The emergency stop at the carrier's right front corner must be in reach from the front and from the side. Design the housing that holds it; 200 a year.

Datum: the body's outer corner, on top of the steel plate that carries the housing; x outward to the right, y forward, z up.

- The plate has 5.5 mm holes at (-4, 52) and (33, 15), screwed from below with M5 x 12. The plate is 5 mm thick.
- The top cover is notched for the housing. The notch's front edge runs from x = -49 at the foot to -23 at the top, its side edge from y = -44 to -14, and it ends at z = 72. The cover's front face lies at y = 56, its side face at x = 30.
- The button needs a 22.3 mm hole with a 3.2 mm key notch, has a yellow plate 60 mm across, and its contacts reach 40 mm behind the panel. Its cable leaves toward the body.

People strike it with a flat hand. Indoor use, painted dark like the cover.

A face that looks out at 45 degrees, between front and side, puts the button in reach of both. It also leans back, so its normal rises 27 degrees toward the hand. With faces that all slope differently, and only 200 a year, the pod is sintered from PA12 powder: no tool, and no draft to respect. It is then painted.

It is a hollow shell, 69 mm high, which leaves 3 mm under the top of the notch. Its walls are 3 mm thick measured level; square to its slope, the button's face is 2.7 mm. Its sides slope with the notch's edges. The back is open toward the body, so contacts and cable pass straight in, and a 45 mm wide space behind the button is kept free for them.

The button's face narrows from 66 mm at the foot to 54 at the top, corner to corner, so the yellow plate covers it from edge to edge. The corners are rounded, which leaves about 51 mm flat at the button: the plate's rim stands free over each rounding by 4 to 5 mm.

Two bosses, 13 mm across and 12 high, take M5 inserts for the screws from below. How the 2.7 mm wall at the button and the plate's free rim stand hard blows is to be tested.

The part in CadQuery (millimetres):

```python
"""Button pod right, drawn in its place on the carrier: the origin lies on the floor between the drive wheels, outward is -x and forward is -y.
The brief's datum lies at (-291, -552, 297)."""

import cadquery as cq

POD_FOOT, POD_TOP, POD_WALL, POD_R = 297, 366, 3, 4
POD_FOOT_PLAN = [(246, -602), (303, -631), (350, -584), (320, -517)]
POD_TOP_PLAN = [(271, -604), (281, -604), (319, -566), (319, -541)]
POD_SCREWS, POD_BOSS, POD_BOSS_H, INSERT = [(287, -604), (324, -567)], 13, 12, (6, 8)
BUTTON_HOLE, BUTTON_NOTCH, BUTTON_Z = 22.3, (13, 3.2), 335  # IEC 60947-5-1
TUB_HALF = 291


def button_plane():
    """The sloping facet of a pod, at its stop button."""
    foot, top = ((cq.Vector(*plan[1], z) + cq.Vector(*plan[2], z)) * 0.5 for plan, z in ((POD_FOOT_PLAN, POD_FOOT), (POD_TOP_PLAN, POD_TOP)))
    at = foot + (top - foot) * ((BUTTON_Z - POD_FOOT) / (POD_TOP - POD_FOOT))
    normal = cq.Vector(1, 1, 0).cross(top - foot)
    return cq.Plane(origin=at, xDir=(1, 1, 0), normal=normal)


def make_button_pod_left():
    def hull(inset):
        sections = []
        for plan, z in ((POD_FOOT_PLAN, POD_FOOT), (POD_TOP_PLAN, POD_TOP)):
            corners = [*plan, (plan[0][0], plan[-1][1])]
            section = cq.Wire.makePolygon([cq.Vector(x, y, z) for x, y in corners], close=True)
            if inset:
                section = section.offset2D(-inset, "intersection")[0]
            sections.append(section)

        def outer_corner(edge):
            box = edge.BoundingBox()
            return box.zlen > 1 and box.xmax > TUB_HALF and box.ymin < POD_TOP_PLAN[2][1]

        solid = cq.Workplane(obj=cq.Solid.makeLoft(sections, True))
        return solid.edges().filter(outer_corner).fillet(POD_R + POD_WALL - inset)

    # hollow between floor and roof
    room = (
        cq.Workplane("XY", origin=(TUB_HALF, -570, POD_FOOT + POD_WALL))
        .rect(300, 300)
        .extrude(POD_TOP - POD_FOOT - 2 * POD_WALL)
    )
    pod = hull(0).cut(hull(POD_WALL).intersect(room))

    (x0, y0), (x1, y1) = POD_FOOT_PLAN[0], POD_FOOT_PLAN[-1]
    back = cq.Plane(origin=(x0, y0, 0), xDir=(x1 - x0, y1 - y0, 0), normal=(y1 - y0, x0 - x1, 0))
    pod = pod.intersect(cq.Workplane(back).workplane(offset=-POD_WALL).rect(1000, 1000).extrude(300))

    # bosses for two inserts
    screws = cq.Workplane("XY", origin=(0, 0, POD_FOOT)).pushPoints(POD_SCREWS)
    pod = pod.union(screws.circle(POD_BOSS / 2).extrude(POD_BOSS_H))
    screws = cq.Workplane("XY", origin=(0, 0, POD_FOOT)).pushPoints(POD_SCREWS)
    pod = pod.cut(screws.circle(INSERT[0] / 2).extrude(POD_BOSS_H))

    button = button_plane()
    bore = cq.Workplane(button).workplane(offset=1).circle(BUTTON_HOLE / 2).extrude(-2 * POD_WALL)
    # A keyway in a bore, toward +x.
    keyway = (
        cq.Workplane(button)
        .workplane(offset=1)
        .center(BUTTON_NOTCH[0] / 2, 0)
        .rect(*BUTTON_NOTCH)
        .extrude(-2 * POD_WALL)
    )
    # room for the contacts
    contacts = cq.Workplane(button).workplane(offset=-POD_WALL).circle(BUTTON_HOLE).extrude(-POD_TOP + POD_FOOT)
    return pod.cut(bore.union(keyway)).cut(contacts)


result = make_button_pod_left().mirror("YZ")
```
